Along the right side of a treadmill's deck, a steel tube and the gap above it are open to view and to fingers. A cover is needed. Datum: the deck's middle, and the tube's top face.

- The tube's top spans 320 to 345.4 mm from the middle; the tube is 50.8 mm high.
- Four rubber cushions, 25 x 50 mm, stand on the tube 135, 555, 1035 and 1450 mm behind the front roller's axis. Each presses with up to 1.7 kN. Under each sits a rivet nut with a flange 13 mm across.
- A plastic foot rail hangs above: its rim is 25.7 mm over the tube's top, the inner face of its outer wall 360 mm from the middle. It ends 85 mm behind the roller's axis, where the cover ends too, in a 3.5 mm end wall that hangs as low as the rim; warmth and cold shift this end by up to 5 mm either way. It sinks a little at each step and must not strike the cover.
- The rear cap begins 1480 mm behind the roller's axis, the hood 62 mm behind it.
- No visible fasteners. 10,000 a year.

The shape is the same all along the deck, so I extrude it in PVC and saw it to 1392 mm. A mould of that length would cost far more for no gain.

The cushions already press on the tube, so they can hold the cover too. A 2 mm flat strip lies on the tube under them, and no screws are needed. The pressure is only about 1.5 MPa. Four 15 mm holes, drilled in a jig, clear the rivet nuts' flanges.

From the strip's outer edge a 2 mm skirt runs down to 1 mm above the tube's lower face and up to 24.7 mm above its top. It leans outward going up and ends 358.4 mm from the middle. That is inside the foot rail's outer wall, so when the rail sinks this wall slides past the skirt. The rail's front end wall does not: it hangs only 1 mm over the skirt's top edge, and the cushions, 18 mm of rubber, give several millimetres under 1.7 kN, so it would strike a plain edge. The skirt's top edge therefore has a notch at the front end, 15 mm long and 10 mm deep, cut after sawing. It leaves the wall 11 mm to sink; at 1.5 MPa, rubber of 55 Shore A, with a modulus of about 3 MPa, gives 18 x 1.5 / 3 = 9 mm. Lengthwise, 15 - 3.5 - 5 = 6.5 mm stay free when cold draws the wall back. The notch opens 11 mm under the rail's rim, next to the 23 mm that are open up to the hood anyway.

One wall thickness throughout lets the section cool evenly and stay straight.

The part in FreeCAD (millimetres):

```python
"""Side cover right.

x runs from the deck's middle, y forward from the deck's rear end, 1635 mm
behind the front roller's axis, and z up from the floor: the tube's top face
is at z = 150.3.
"""

import FreeCAD as App
import Part
from FreeCAD import Vector

DECK_BOX = dict(type="box", w=50.8, h=25.4, wall=2, r=4)
GUIDE_BOX = dict(type="box", w=50.8, h=25.4, wall=3, r=4)
ROLLER_Z = 163
DECK_IN = 320
DECK_TOP = ROLLER_Z - GUIDE_BOX["h"] / 2
DECK_X, DECK_LOW = DECK_IN + DECK_BOX["h"] / 2, DECK_TOP - DECK_BOX["w"]
CUSHION_YS = (185, 600, 1080, 1500)
RAIL_RIM = 176
RAIL_END = 1550
SKIRT_WALL, SKIRT_REAR = 2, 158
NOTCH_LONG, NOTCH_DEEP = 15, 10  # room for the foot rail's front end wall, which sinks at each step


def skirt_profile():
    """The side cover's section (z, x)."""
    w, top, out = SKIRT_WALL, DECK_TOP + SKIRT_WALL, DECK_IN + DECK_BOX["h"] + 1
    return [
        (DECK_TOP, DECK_IN),
        (top, DECK_IN),
        (top, out + 6),
        (RAIL_RIM - 1, out + 10),
        (RAIL_RIM - 1, out + 10 + w),
        (140, out + 4 + w),
        (DECK_LOW + 1, out + w),
        (DECK_LOW + 1, out),
        (140, out + 4),
        (DECK_TOP, out + 5.7),
    ]


points = [Vector(x, SKIRT_REAR, z) for z, x in skirt_profile()]
section = Part.Face(Part.makePolygon(points + points[:1]))
cover = section.extrude(Vector(0, RAIL_END - SKIRT_REAR, 0))

holes = [
    Part.makeCylinder(15 / 2, 4, Vector(DECK_X, y, DECK_TOP + SKIRT_WALL), Vector(0, 0, -1))
    for y in CUSHION_YS
]

# centred on the front end of the skirt's top edge, so half of each size cuts
notch = Part.makeBox(
    60,
    2 * NOTCH_LONG,
    2 * NOTCH_DEEP,
    Vector(DECK_X - 60 / 2, RAIL_END - NOTCH_LONG, RAIL_RIM - 1 - NOTCH_DEEP),
)

result = cover.cut(holes + [notch])
Part.show(result)
```
